Twelve magnets are glued to a steel disc that spins at up to 900 rpm, and this part spaces them during gluing and backs the glue afterwards; with two discs in each generator, 6,000 are needed a year. From the disc's face and axis, each magnet is a wedge from radius 38.5 to 70 mm, 17 mm wide inside and 32 mm outside, 5 mm high with 1.5 mm corners, and pushes outward with about 14 N at full speed. The disc is 148 mm across and 3.42 mm thick, with three 3 mm holes on a 140 mm circle, countersunk to 5 mm, each midway between two magnets; a still stator passes 1.2 mm above the magnets, and its edge, from 145.5 mm across outward, is 1 mm thicker on this side; the air may be damp and as cold as -40 °C.

One moulding does both jobs: a rim outside the magnets with a spoke between each two. Glass-filled PBT is stiff, takes up little water and doesn't disturb the field.

It is 4 mm high, so it lies 1 mm below the magnets' faces, and its rim keeps 1.2 mm from the stator's thicker edge. The pockets follow the magnets with 0.2 mm of play. The rim is 147.5 mm across, inside the disc's edge, and 2.1 mm thick at the magnets' corners. If the glue let go, twelve magnets at 14 N would put about 27 N of tension in it, some 3 MPa.

The spokes stop at an 84 mm bore, since nothing inside needs spacing. Three tapered pegs, 2.7 mm thick and 3 mm long, locate the cage in the disc and don't come through its back. Their roots are rounded 1 mm, which the countersinks make room for. The walls have 1.5° of draft and the pegs 1°.

The part in CadQuery (millimetres):

```python
"""Magnet cage. A rim with a spoke between each two magnets; it lies on the disc at z = 0."""

import math
import cadquery as cq

EDGE = 0.5  # rounding of the pegs' ends
DRAFT = 1.5
POLES = 12
MAGNET_IN, MAGNET_OUT, MAGNET_NARROW, MAGNET_WIDE, MAGNET_CORNER = 38.5, 70, 17, 32, 1.5
CAGE_D, CAGE_BORE, CAGE_T, CAGE_PLAY = 147.5, 84, 4, 0.2  # spaces the magnets, and backs their glue against the spin
PEGS, PEG_CIRCLE, PEG_D, PEG_H, PEG_ROOT, PEG_PLAY = 3, 140, 3, 3, 1, 0.3  # a north pole follows each peg, so that like discs attract in every position
TIP = 1  # rounding of the spoke ends


def lean(height, angle):
    return height * math.tan(math.radians(angle))


def pole_pocket():
    """The room of one magnet with its play, centred on the magnet and wider towards the top."""
    half = (MAGNET_OUT - MAGNET_IN) / 2
    return (
        cq.Workplane("XY")
        .polyline([(-half, -MAGNET_NARROW / 2), (half, -MAGNET_WIDE / 2), (half, MAGNET_WIDE / 2), (-half, MAGNET_NARROW / 2)])
        .close()
        .offset2D(-MAGNET_CORNER)
        .offset2D(MAGNET_CORNER + CAGE_PLAY)
        .extrude(CAGE_T, taper=-DRAFT)
    )


def spoke():
    """The spoke along +X, from its rounded end at the bore into its root on the rim."""
    pitch = math.pi / POLES
    slope = pitch - math.atan2((MAGNET_WIDE - MAGNET_NARROW) / 2, MAGNET_OUT - MAGNET_IN)
    along = cq.Vector(math.cos(slope), math.sin(slope))
    across = cq.Vector(-math.sin(slope), math.cos(slope))
    corner = cq.Vector(
        MAGNET_IN * math.cos(pitch) + MAGNET_NARROW / 2 * math.sin(pitch),
        MAGNET_IN * math.sin(pitch) - MAGNET_NARROW / 2 * math.cos(pitch),
    )
    side = corner.dot(across) - CAGE_PLAY  # distance of the flank's line from the axis

    # the rounding touches the bore and the flank
    bore = CAGE_BORE / 2
    reach = math.sqrt((bore + TIP) ** 2 - (side - TIP) ** 2)
    centre = along * reach + across * (side - TIP)
    inward = centre.normalized() * -1
    start = centre + inward * TIP
    middle = centre + (inward + across).normalized() * TIP
    end = centre + across * TIP
    root = along * (MAGNET_OUT - 8) + across * side

    return (
        cq.Workplane("XY")
        .moveTo(start.x, -start.y)
        .threePointArc((bore, 0), (start.x, start.y))
        .threePointArc((middle.x, middle.y), (end.x, end.y))
        .lineTo(root.x, root.y)
        .lineTo(root.x, -root.y)
        .lineTo(end.x, -end.y)
        .threePointArc((middle.x, -middle.y), (start.x, -start.y))
        .close()
        .extrude(CAGE_T, taper=DRAFT)
    )


magnet_circle = (MAGNET_IN + MAGNET_OUT) / 2
pocket = pole_pocket().val()
arm = spoke().val()

# rim with the roots of the spokes, then the spokes
cage = (
    cq.Workplane("XY")
    .circle(CAGE_D / 2)
    .extrude(CAGE_T, taper=DRAFT)
    .cut(cq.Workplane("XY").circle(magnet_circle).extrude(CAGE_T))
    .polarArray(magnet_circle, 180 / POLES, 360, POLES)
    .eachpoint(lambda loc: pocket.moved(loc), combine="cut")
)
for i in range(POLES):
    cage = cage.union(cq.Workplane(obj=arm.rotate(cq.Vector(0, 0, 0), cq.Vector(0, 0, 1), i * 360 / POLES)))

peg = (PEG_D - PEG_PLAY) / 2
pin = (
    cq.Workplane("XZ")
    .polyline([(0, 0), (peg, 0), (peg - lean(PEG_H, 1), -PEG_H), (0, -PEG_H)])
    .close()
    .revolve()
    .faces("<Z")
    .edges()
    .fillet(EDGE)
    .translate((PEG_CIRCLE / 2, 0, 0))
)
for i in range(PEGS):
    cage = cage.union(pin.rotate((0, 0, 0), (0, 0, 1), i * 360 / PEGS))

result = (
    cage.edges("%CIRCLE")
    .filter(lambda root: math.isclose(root.radius(), peg, abs_tol=1e-6))
    .fillet(PEG_ROOT)
)
```
